- Job: the glowing chest panel of a desk toy. Light from a board behind it must pass through, and it must take a finger's push of 30 N anywhere on its face.
- Datum: middle of the visible face; x across, y rearward, mm.
- Body opening: 38.3 × 21.3, corners R1.95. The face sits in it at y 0; the wall's inner surface is at y 1.0.
- The panel goes in from inside the body.
- Two round bosses, Ø4 at their ends and slightly thicker toward the front, stand at x ±24.8 on the horizontal centreline and end at y 8. They take 2 mm screws.
- A light board, 57 × 14 × 1, with four LEDs sits behind the panel on the same two screws. It needs several millimetres of distance, so that the LEDs don't show as spots.
- Indoors; 1 m drops.
- 30,000 a year.

A finger at the middle bends the panel between two bosses 49.6 mm apart: 30 × 49.6 / 4 = 372 N mm. The part must also pass light, so it is translucent polycarbonate, injection moulded with a straight pull.

The face is 1.2 mm thick inside its edge, for even light. A flange reaches 1.35 mm beyond the opening all round, 0.15 mm behind the wall. A rim behind the flange, 4.5 deep and 1.3 thick, gives the stiffness: with about 150 mm⁴ at the middle, the stress in the rim is 372 × 5 / 150 = 12 MPa. Short ties carry the load on from the rim to the cups, which the screws hold on the bosses.

At each end a cup, Ø4.3 inside, slips over its boss and rests on it with a 1.2 mm floor. The cups widen by 1° a side toward the front, which clears the thicker root of the boss and lets the part leave the mould. The light board rests on the backs of the cups, 8 mm behind the face's inner surface.

The model, in build123d:

```python
"""Emblem panel. Origin: middle of its face."""

from build123d import *

DRAFT = 0.5
EDGE_R = 0.4
WEB = 1.3
SEAM = 0.15  # a side, round covers and panels
CLEAR_D = 2.2
BOSS_D = 4.0
PANEL_W = 38
PANEL_H = 21
PANEL_R = 1.8
PANEL_Y = -22.5
PLATEAU_Y = PANEL_Y + 1.0  # inner face round the panel
PANEL_T, PANEL_LAP, PANEL_RIM = 1.2, 1.5, 4.5
PANEL_SCREW_X, PANEL_BOSS_Y = 24.8, -14.5
REARWARD = (0, 1, 0)
FORWARD = (0, -1, 0)
CUT = Mode.SUBTRACT


def at_y(y):
    """Sketch in (x, z)."""
    return Plane.XZ.offset(-y)


def circles(plane, d, points=((0, 0),)):
    with BuildSketch(plane) as sketch:
        with Locations(*points):
            Circle(d / 2)
    return sketch.sketch


def oblong(plane, w, h, centre=(0, 0), r=0):
    with BuildSketch(plane) as sketch:
        with Locations(centre):
            RectangleRounded(w, h, r) if r else Rectangle(w, h)
    return sketch.sketch


flange_y, seat_y = PLATEAU_Y + SEAM - PANEL_Y, PANEL_BOSS_Y - PANEL_Y
ears, cup_d = [(-PANEL_SCREW_X, 0), (PANEL_SCREW_X, 0)], BOSS_D + 2 * SEAM
with BuildPart() as panel:
    with BuildSketch(at_y(flange_y)):
        RectangleRounded(PANEL_W + 2 * PANEL_LAP, PANEL_H + 2 * PANEL_LAP, PANEL_R + PANEL_LAP)
        SlotCenterToCenter(2 * PANEL_SCREW_X, cup_d + 4 * PANEL_T)
    extrude(amount=-PANEL_T)
    extrude(oblong(at_y(0), PANEL_W, PANEL_H, r=PANEL_R), flange_y, REARWARD)
    fillet(panel.faces().sort_by(Axis.Y)[0].edges(), EDGE_R / 2)
    extrude(oblong(at_y(PANEL_T), PANEL_W - 2 * PANEL_T, PANEL_H - 2 * PANEL_T, r=PANEL_R - PANEL_T), flange_y, REARWARD, mode=CUT)
    # Rim and ties that carry a finger's push to the cups
    with BuildSketch(at_y(flange_y + PANEL_T)):
        RectangleRounded(PANEL_W + 2 * PANEL_LAP, PANEL_H + 2 * PANEL_LAP, PANEL_R + PANEL_LAP)
        Rectangle(2 * PANEL_SCREW_X, WEB)
        RectangleRounded(PANEL_W + 2 * (PANEL_LAP - WEB), PANEL_H + 2 * (PANEL_LAP - WEB), PANEL_R + PANEL_LAP - WEB, mode=CUT)
    extrude(amount=-PANEL_RIM, taper=DRAFT)
    # Cups that sit on the body's bosses and carry the light board
    extrude(circles(at_y(seat_y + PANEL_T), cup_d + 2 * PANEL_T, ears), seat_y - flange_y, FORWARD, taper=-1)
    extrude(circles(at_y(seat_y), cup_d, ears), seat_y - flange_y, FORWARD, taper=-1, mode=CUT)
    extrude(circles(at_y(seat_y), CLEAR_D, ears), PANEL_T, REARWARD, mode=CUT)

result = panel.part
```
